The rear screw of an action camera's seat comes down through the top deck of a quadcopter and needs something to screw into.

Requirements, measured from the deck's underside on the screw's axis:

- An M3 screw reaches 6.5 mm below the underside, through a 3.2 mm hole.
- It clamps the seat and the 2 mm deck. At 4 g the camera pulls on it with about 2 N.
- A cable tie crosses 10.6 mm below the underside.
- Camera wires pass on one side, with their near edge 3.2 mm from the axis.
- It is fitted from below before the deck goes on the frame, and must be easy to hold meanwhile.
- Light weight counts, as on any aircraft. The yearly need is 300.

The load is only 2 N, so handling and room decide the shape. A round aluminium post 5 mm across and 10 mm long can be held between two fingers while the screw is driven. It ends 0.6 mm above the cable tie and stays 0.7 mm from the wires.

It is turned from 6061-T6 bar and tapped M3 right through. Either end can therefore go up, and the screw cannot bottom. All 6.5 mm of the screw below the deck is in thread, more than twice its diameter, which suits aluminium that is undone now and then.

The wall outside the thread is 1 mm. Both outer edges have 0.2 mm chamfers, so they don't cut into the deck.

The part in FreeCAD (millimetres):

```python
"""Short standoff. z = 0 is its lower end; the deck's underside lies at z = 10."""

import FreeCAD as App
import Part
from FreeCAD import Vector

STANDOFF_D, STANDOFF_THREAD, SHORT_STANDOFF_L = 5, 8, 10  # lengths

length = SHORT_STANDOFF_L

r, thread = STANDOFF_D / 2, min(STANDOFF_THREAD, length / 2)
part = Part.makeCylinder(r, length)
part = part.makeChamfer(0.2, [e for e in part.Edges if isinstance(e.Curve, Part.Circle)])
part = part.cut(Part.makeCylinder(1.25, length))
for z in (0, length - thread):
    part = part.cut(Part.makeCylinder(1.5, thread, Vector(0, 0, z)))  # M3

result = part.removeSplitter()
Part.show(result)
```
